The folding joint of an aircraft arm turns on an upright shoulder screw, 3.97 mm in diameter with a 7 mm head. This bearing piece sits at its upper end and must pass the screw's 900 N pull to the fixed knuckle, so that friction holds a folded arm still. Take the knuckle's top face as zero. The fork's lug lies from 1.2 to 7.5 mm above it, with a reamed 6 mm hole, and the room under the lug is 10 mm wide. The screw's head must never rest on the lug. The arm is folded several times a day in spray mist and rinsed each evening; 1,200 pieces a year.

The pull has to go past the lug, so this bush can't be pressed in. It must slide. A wrapped bush has a seam and no true outside, so I turn a solid one from phosphor bronze, which runs well on the knuckle and stands the spray.

The stem is 5.97 mm in the 6 mm hole, the bore 4.02 mm on the screw. The bush is 8 mm long and ends 0.5 mm above the lug, so the head lands on bronze. Its end face, after the edge breaks, has 8.7 mm², which gives 104 MPa at 900 N.

At the knuckle a 9 mm flange spreads the force to about 23 MPa and gives the friction its radius. It is 0.8 mm thick, leaving 0.4 mm under the lug, so the lug never takes the load.

The model, in CadQuery:

```python
"""Upper pivot bush. Its flange stands on z = 0 and bears on the knuckle; the pivot screw's head bears on its other end."""

import cadquery as cq

PIVOT_BUSH_BORE = 4.02
PIVOT_FLANGE_D = 9
PIVOT_FLANGE_T = 0.8
UPPER_BUSH_L = 8
PIVOT_LEAD = 0.3
UPPER_LUG_BORE, UPPER_BUSH_PLAY, UPPER_BUSH_EDGE = 6, 0.03, 0.1  # the bush is turned from solid, to a sliding fit in the lug


def turned(*profile):
    """A solid of revolution about z through the points (radius, z)."""
    return cq.Workplane("XZ").polyline(profile).close().revolve(360, (0, 0), (0, 1))


r, bore, flange, end = (UPPER_LUG_BORE - UPPER_BUSH_PLAY) / 2, PIVOT_BUSH_BORE / 2, PIVOT_FLANGE_D / 2, UPPER_BUSH_L

result = turned((bore + PIVOT_LEAD, 0), (flange - PIVOT_LEAD, 0), (flange, PIVOT_LEAD), (flange, PIVOT_FLANGE_T), (r, PIVOT_FLANGE_T),
                (r, end - PIVOT_LEAD), (r - PIVOT_LEAD, end), (bore + UPPER_BUSH_EDGE, end), (bore, end - UPPER_BUSH_EDGE), (bore, PIVOT_LEAD))
```
